The depth of cut on our cable stripper is set by a star knob on an M12 × 1.75 steel screw. The knob is bakelite, and a thread in that would soon crumble. Design the core that it is moulded around.

Datum is the knob's lower end. The screw enters from below and reaches 14.7 mm up; it must not press on the plastic above. A steel nut, 18 mm across flats, is jammed against the lower end, so that knob and screw turn as one.

The knob's neck is 26.5 mm across at the bottom and the whole knob 26 mm high. Leave at least 3 mm of plastic around the core and 5 mm above it.

A hand heaving with 100 N at the star's 23.5 mm radius puts 2.4 N·m between plastic and core. People may also lift the machine by the knob: 1.7 kg, or 17 N. Dry workshop, 3,000 knobs a year.

The plastic must neither slip round the core nor pull off it. A hexagon stops the turning and a groove stops the pull, and both come cheaply from hexagon bar on a lathe. I use brass C360, which cuts cleanly and needs no plating in a dry shop.

The bar is 17 mm across flats. Its corners measure 19.6 mm, which leaves about 3.5 mm of plastic in the neck. The flats put brass under most of the jam nut's face. At 2.4 N·m, carried on half of each flat, the plastic sees roughly 2,400/(6 × 4.9 × 15 × 2.45) = 2.2 MPa.

Halfway up, a groove 3 mm wide is turned down to 15 mm diameter. The plastic fills it and locks the core lengthwise, and 1.5 mm of wall remains outside the thread.

The core is 18 mm high and threaded right through. The screw fills 14.7 mm of that, over one diameter, and stops 3.3 mm short of the plastic.

The part in FreeCAD (millimetres):

```python
"""Knob insert."""

import math

import FreeCAD as App
import Part
from FreeCAD import Vector

M12 = 12
INSERT_AF, INSERT_H, INSERT_WAIST, INSERT_GROOVE = 17, 18, 15, 3


def ring(bore, outside, height):
    return Part.makeCylinder(outside / 2, height).cut(Part.makeCylinder(bore / 2, height))


corner_radius = INSERT_AF / 2 / math.cos(math.radians(30))
corners = [
    Vector(
        corner_radius * math.cos(math.radians(60 * i)),
        corner_radius * math.sin(math.radians(60 * i)),
        0,
    )
    for i in range(6)
]
hexagon = Part.Face(Part.makePolygon(corners + [corners[0]]))
part = hexagon.extrude(Vector(0, 0, INSERT_H))

groove = ring(INSERT_WAIST, 2 * INSERT_AF, INSERT_GROOVE)
part = part.cut(groove.translated(Vector(0, 0, (INSERT_H - INSERT_GROOVE) / 2)))
part = part.cut(Part.makeCylinder(M12 / 2, INSERT_H + 2, Vector(0, 0, -1)))

result = part
Part.show(result)
```
